This piece carries the works of a 2 g model aircraft servo, used dry; 300,000 a year. Millimetres, from the centre of its 16.5 x 8.2 outline (corners R0.6), z up from the servo's underside.

- Lower cover: joins at z 3.5. Three 0.8 wires leave between them at +x.
- Upper case: joins at z 10.9, with four dowels, 1.0 x 2.3 long, at (±7.1, ±2.95).
- Motor: 4.0 diameter x 8.0, from below, any angle; axis x -4.0, top z 10.9, 1.65 pinion above.
- Sensor: 6.4 diameter x 2.4, from above; axis x 4.1, underside z 8.4. A flat, 2.9 from its axis, faces the motor. Three 0.4 pins point down at x 2.8, 4.1, 5.4, y -2.2.
- Gear pin: 0.7 diameter, x -0.025, foot z 9.6; a 6.9 wheel turns on it from z 11.0.
- Board: 14.8 x 6.6, top z 2.7.

Fitting an arm sends 30 N down the sensor's through shaft.

Everything hangs from one deck, so a single moulding sets all three shaft centres. I mould it in PA6, which flows into 0.6 mm walls.

The motor's sleeve is 4.2 mm long with a 4.1 mm bore. Six crush ribs close that to 3.91 mm, so they grip the can at any angle. A 0.6 mm cap stops the motor at z 10.9 and is cut away where the wheel turns.

In the sensor's well, three crush ribs push its flat against a matching flat, which sets the angle without play. The floor is 0.6 mm thick. A keel 2.8 mm deep runs under it to the end wall to take the 30 N.

The gear pin presses into a 0.68 mm hole. Its boss ends at z 10.97, 0.03 mm under the wheel, and carries it. Four pegs reach down to the board's corners. A tongue, 0.3 mm thick and 0.6 mm deep, locates the cover and stops short of the wall where the wires leave.

CAD program (FreeCAD, mm):

```python
"""Middle case."""

import math
import FreeCAD as App
import Part
from FreeCAD import Vector

CASE_L, CASE_W, CORNER_R = 16.5, 8.2, 0.6
LOWER_SEAM = 3.5
UPPER_SEAM = 10.9
DRAFT = 0.5
EDGE_R, SEAM_BREAK = 0.15, 0.08
BOSS_D = 2.0
STAGES = [(8, 45, 0.15, 20, 0.75, 0.75, 1.25),
          (10, 45, 0.15, 20, 0.5, 0.95, 1.1),
          (11, 44, 0.15, 25, 0.25, 1.0, 1.1),
          (9, 24, 0.25, 25, 0.3, 0.95, 1.0)]
CENTRES = [(pinion + wheel) * module / 2 for pinion, wheel, module, *_ in STAGES]
OUTPUT_X = 4.1
PIN_X = OUTPUT_X - CENTRES[3]
MOTOR_X = PIN_X - CENTRES[0]
GAP = 0.1
SLIP = 0.05
LEAD_IN = 0.1
END_PLAY = 0.03  # at each thrust face
MOTOR_PRESS = 0.09
POT_PRESS = 0.09
PIN_PRESS = 0.02
DOWEL_PRESS = 0.03
WALL, INNER_R = 0.6, 0.25
DECK_UNDER = UPPER_SEAM - WALL
GEAR_ROOM_R = 3.6
DOWEL_D = 1.0
DOWEL_X = 7.1
DOWEL_Y = 2.95
LAP_H, LAP_T, LAP_END_X = 0.6, 0.3, 6.5  # the lower seam's tongue, which stops short of the lead's wall
SLEEVE_L, SLEEVE_BORE, SLEEVE_RIBS, CRUSH_RIB_R, MOTOR_WINDOW_D = 4.2, 4.1, 6, 0.4, 2.6
WELL_RIB_ANGLES, KEEL_H = (-70, 0, 70), 2.8  # crush ribs in the potentiometer's well, and the rib under its floor
PEG, PEG_CHAMFER = 0.8, 0.15
PEG_X, PEG_Y = CASE_L / 2 - WALL - PEG / 2, CASE_W / 2 - WALL - PEG / 2
MOTOR_D = 4.0
MOTOR_Z = UPPER_SEAM
POT_D, POT_H, POT_FLAT = 6.4, 2.4, 2.9
POT_Z = UPPER_SEAM - GAP - POT_H  # the floor of its well
POT_PIN_D = 0.4
POT_PIN_PITCH = 1.3
POT_PIN_Y = -2.2
PIN_D, PIN_L, PIN_Z = 0.7, 8.0, 9.6
FIRST_Z = UPPER_SEAM + GAP
WIRE_D = 0.8
LEAD_Z = LOWER_SEAM - WIRE_D / 2
BOARD_TOP = LEAD_Z - WIRE_D / 2
SENSOR_HOLES = [(OUTPUT_X + k * POT_PIN_PITCH, POT_PIN_Y) for k in (-1, 0, 1)]
SLOPE = math.tan(math.radians(DRAFT))


def polar(radius, degrees):
    return radius * math.cos(math.radians(degrees)), radius * math.sin(math.radians(degrees))


def outline(corners, z, grow=0.0):
    """A convex wire at height z, from counterclockwise corners (x, y, radius), grown outward."""
    spots = []
    for k, (x, y, r) in enumerate(corners):
        last, following = corners[k - 1], corners[(k + 1) % len(corners)]
        before = Vector(x - last[0], y - last[1], 0).normalize()
        after = Vector(following[0] - x, following[1] - y, 0).normalize()
        sine = before.x * after.y - before.y * after.x
        outward = before - after
        corner = Vector(x, y, z) + outward * (grow / sine)
        radius = r + grow if r else 0.0
        tangent = radius * sine / (1 + before.dot(after))
        centre = corner - outward * (radius / sine)
        middle = centre + outward * (radius / outward.Length)
        spots.append((corner - before * tangent, middle, corner + after * tangent, radius))
    edges = []
    for k, (start, middle, end, radius) in enumerate(spots):
        if radius:
            edges.append(Part.Arc(start, middle, end).toShape())
        edges.append(Part.LineSegment(end, spots[(k + 1) % len(spots)][0]).toShape())
    return Part.Wire(edges)


def rectangle(x, y, length, width, r=0.0):
    """The corners of a rectangle about (x, y)."""
    return [(x + i * length / 2, y + j * width / 2, r) for i, j in ((-1, -1), (1, -1), (1, 1), (-1, 1))]


def footprint(inset=0.0):
    return rectangle(0, 0, CASE_L - 2 * inset, CASE_W - 2 * inset, max(CORNER_R - inset, INNER_R))


def prism(corners, z, height):
    return Part.Face(outline(corners, z)).extrude(Vector(0, 0, height))


def drafted(corners, z, height):
    """A prism that widens upward by the draft."""
    return Part.makeLoft([outline(corners, z), outline(corners, z + height, height * SLOPE)], True, True)


def pot_plan(z, radial=0.0, flat=0.0):
    """The potentiometer's outline, its flat toward the gear pin, grown on the round and on the flat."""
    r, f = POT_D / 2 + radial, POT_FLAT + flat
    half = math.sqrt(r ** 2 - f ** 2)
    angle = 180 - math.degrees(math.acos(f / r))
    arc = Part.makeCircle(r, Vector(OUTPUT_X, 0, z), Vector(0, 0, 1), -angle, angle)
    line = Part.LineSegment(Vector(OUTPUT_X - f, half, z), Vector(OUTPUT_X - f, -half, z)).toShape()
    return Part.Wire([arc, line])


def lap():
    """The lower seam's tongue."""
    z = LOWER_SEAM - LAP_H
    tongue = prism(footprint(WALL - LAP_T), z, LAP_H).cut(prism(footprint(WALL), z, LAP_H))
    return tongue.cut(Part.makeBox(CASE_L, CASE_W, LAP_H, Vector(LAP_END_X, -CASE_W / 2, z)))


def middle_form():
    """The middle case as one solid, its upper rim broken."""
    rise = UPPER_SEAM - LOWER_SEAM
    knee = rise - SEAM_BREAK * math.cos(math.radians(DRAFT))
    return Part.makeLoft([outline(footprint(), LOWER_SEAM),
                          outline(footprint(), LOWER_SEAM + knee, -knee * SLOPE),
                          outline(footprint(), UPPER_SEAM, -rise * SLOPE - SEAM_BREAK)], True, True)


def room():
    """The room under the deck; the corner legs fill its corners."""
    a, b, h = CASE_L / 2 - WALL, CASE_W / 2 - WALL, DECK_UNDER - LOWER_SEAM
    d = h * SLOPE
    form = Part.makeWedge(-a, 0, -b, -b + d, -a + d, a, h, b, b - d, a - d)
    form.rotate(Vector(0, 0, 0), Vector(1, 0, 0), 90)
    form.translate(Vector(0, 0, LOWER_SEAM))
    return form.makeFillet(EDGE_R, [e for e in form.Edges if e.BoundBox.ZMin > DECK_UNDER - 0.01])


sleeve_foot, cap_top, well_under = MOTOR_Z - SLEEVE_L, MOTOR_Z + WALL, POT_Z - WALL
well_x = OUTPUT_X - POT_FLAT - WALL
quarters = [(i, j) for i in (-1, 1) for j in (-1, 1)]

case = middle_form()
# Everything from here on lies inside
case = case.cut(room())
inside = [lap()]

# Motor sleeve, tied to both side walls; its cap stops the motor, and gives way to the first gear
sleeve_r, sleeve_h = SLEEVE_BORE / 2 + WALL, cap_top - sleeve_foot
sleeve = Part.makeCone(sleeve_r, sleeve_r + sleeve_h * SLOPE, sleeve_h, Vector(MOTOR_X, 0, sleeve_foot))
inside.append(sleeve.cut(Part.makeCylinder(GEAR_ROOM_R, WALL, Vector(PIN_X, 0, UPPER_SEAM))))
inside.append(drafted(rectangle(MOTOR_X, 0, WALL, CASE_W - WALL), sleeve_foot + WALL, DECK_UNDER - sleeve_foot - WALL))

# Walls and floor of the potentiometer's well, and bosses for the dowels; a keel under the floor takes a push on the output
side_x, side_y, side_r = CASE_L / 2 - WALL / 2, CASE_W / 2 - WALL / 2, CORNER_R - WALL / 2
bevel = POT_FLAT - WALL
bevel_x, bevel_y = well_x + bevel - WALL / 2, CASE_W / 2 - bevel
well_plan = [(well_x, -bevel_y, 0), (bevel_x, -side_y, 0), (side_x, -side_y, side_r),
             (side_x, side_y, side_r), (bevel_x, side_y, 0), (well_x, bevel_y, 0)]
inside.append(drafted(well_plan, well_under, DECK_UNDER - well_under))
post_r = (DOWEL_D + 2 * WALL - GAP) / 2
post_plan = [(-side_x, DOWEL_Y - post_r, 0), (-DOWEL_X + post_r, DOWEL_Y - post_r, post_r),
             (-DOWEL_X + post_r, side_y, 0), (-side_x, side_y, side_r)]
post = drafted(post_plan, well_under, DECK_UNDER - well_under)
inside += [post, post.mirror(Vector(0, 0, 0), Vector(0, 1, 0))]
keel_l = (CASE_L - WALL) / 2 - well_x - GAP
inside.append(drafted(rectangle(well_x + GAP + keel_l / 2, 0, keel_l, WALL), well_under - KEEL_H, KEEL_H))

# The pin's boss, which carries the first gear
inside.append(Part.makeCylinder(BOSS_D / 2, FIRST_Z - END_PLAY - PIN_Z + WALL, Vector(PIN_X, 0, PIN_Z - WALL)))
inside.append(Part.makeBox(CENTRES[0], WALL, DECK_UNDER - PIN_Z + WALL, Vector(MOTOR_X, -WALL / 2, PIN_Z - WALL)))

# Corner legs, whose pegs lead the bottom cover on and hold the board down; at the motor's end they run into the tongue
for i, j in quarters:
    leg = rectangle(i * (PEG_X + WALL / 6), j * (PEG_Y + WALL / 6), PEG + WALL / 3, PEG + WALL / 3, INNER_R)
    inside.append(drafted(leg, LOWER_SEAM, DECK_UNDER - LOWER_SEAM))
    if i < 0:
        inside.append(prism(leg, LOWER_SEAM - LAP_H, LAP_H))
    peg = prism(rectangle(i * PEG_X, j * PEG_Y, PEG - 2 * SLIP, PEG - 2 * SLIP, INNER_R), BOARD_TOP, LOWER_SEAM - BOARD_TOP)
    inside.append(peg.makeChamfer(PEG_CHAMFER, [e for e in peg.Edges if e.BoundBox.ZMax < BOARD_TOP + 0.01]))

for piece in inside:
    case = case.fuse(piece)
case = case.removeSplitter()

# The motor's seat, between crush ribs
seat = Part.makeCylinder(SLEEVE_BORE / 2, SLEEVE_L, Vector(MOTOR_X, 0, sleeve_foot))
for k in range(SLEEVE_RIBS):
    x, y = polar((MOTOR_D - MOTOR_PRESS) / 2 + CRUSH_RIB_R, 90 + k * 360 / SLEEVE_RIBS)
    seat = seat.cut(Part.makeCylinder(CRUSH_RIB_R, SLEEVE_L, Vector(MOTOR_X + x, y, sleeve_foot)))
case = case.cut(seat)
case = case.cut(Part.makeCone(SLEEVE_BORE / 2 + 2 * LEAD_IN, SLEEVE_BORE / 2 - 2 * LEAD_IN, WALL, Vector(MOTOR_X, 0, sleeve_foot)))
case = case.cut(Part.makeCylinder(MOTOR_WINDOW_D / 2, cap_top - sleeve_foot, Vector(MOTOR_X, 0, sleeve_foot)))

# The well, open to the top: crush ribs press the potentiometer against its flat, which clocks it and sets the centres
well = Part.Face(pot_plan(POT_Z, SLIP)).extrude(Vector(0, 0, UPPER_SEAM - POT_Z))
for angle in WELL_RIB_ANGLES:
    x, y = polar((POT_D - POT_PRESS) / 2 + CRUSH_RIB_R, angle)
    well = well.cut(Part.makeCylinder(CRUSH_RIB_R, UPPER_SEAM - POT_Z, Vector(OUTPUT_X + x, y, POT_Z)))
case = case.cut(well)
narrowing = WALL * math.tan(math.radians(25))
case = case.cut(Part.makeLoft([pot_plan(UPPER_SEAM - WALL, SLIP + LEAD_IN - narrowing, LEAD_IN - narrowing),
                               pot_plan(UPPER_SEAM, SLIP + LEAD_IN, LEAD_IN)], True, True))
for x, y in SENSOR_HOLES:
    case = case.cut(Part.makeCone(POT_PIN_D / 2 + GAP, POT_PIN_D / 2 + GAP + LEAD_IN, WALL, Vector(x, y, POT_Z - WALL)))

# Holes of the gear pin and the dowels
pin_r, dowel_r = (PIN_D - PIN_PRESS) / 2, (DOWEL_D - DOWEL_PRESS) / 2
case = case.cut(Part.makeCylinder(pin_r, PIN_L, Vector(PIN_X, 0, PIN_Z)))
case = case.cut(Part.makeCone(pin_r, pin_r + LEAD_IN, LEAD_IN, Vector(PIN_X, 0, FIRST_Z - END_PLAY - LEAD_IN)))
for i, j in quarters:
    x, y = i * DOWEL_X, j * DOWEL_Y
    case = case.cut(Part.makeCylinder(dowel_r, UPPER_SEAM - POT_Z, Vector(x, y, POT_Z)))
    case = case.cut(Part.makeCone(dowel_r, dowel_r + LEAD_IN, LEAD_IN, Vector(x, y, UPPER_SEAM - LEAD_IN)))

result = case.removeSplitter()
Part.show(result)
```
